Background: each leaf-spring spoke of a metal tyre ends in a hook that sits in a hub slot. Something must lie through the hook so that it can't pull out.

Requirements:
- Hook: 3.2 mm inside diameter, 43.6 mm wide.
- Two side rings shut the part in. Each has a round seat 3.2 mm in diameter and 2.2 mm deep; the rings' faces are 44 mm apart.
- A spoke that pushes inward bears on the slot. Only pull reaches this part: about 15 N, taking 142 N of wheel load as hung from some ten spokes.
- It is pushed in by hand from one side, 48 to a wheel.
- Dry sand; low mass.
- 1,152 a year.

The rings already hold the part endways, so it needs no head, groove or thread: a plain pin will do.

It is 3 mm drawn rod, which leaves 0.2 mm of play in both hook and seats. Between the seat floors there are 44 + 2 × 2.2 = 48.4 mm. I cut the pin to 47.6 mm, so 0.8 mm remains and a long pin can't hold a ring off the hub.

Taken as a beam carried at its ends, 15 N × 48 mm / 8 gives 90 N mm, or 34 MPa in a 3 mm pin. Aluminium 6061-T6 bears that easily and weighs about a third of steel.

Both ends have 0.5 mm chamfers, to find the hook and the far seat by feel. The pins are anodised.

CAD program (CadQuery, mm):

```python
"""Root pin."""

import cadquery as cq

EDGE = 0.5  # lead-in on turned pieces
PIN_D = 3
PIN_L = 47.6

result = (
    cq.Workplane("XY")
    .circle(PIN_D / 2)
    .extrude(PIN_L)
    .faces("<Z or >Z")
    .edges()
    .chamfer(EDGE)
)
```
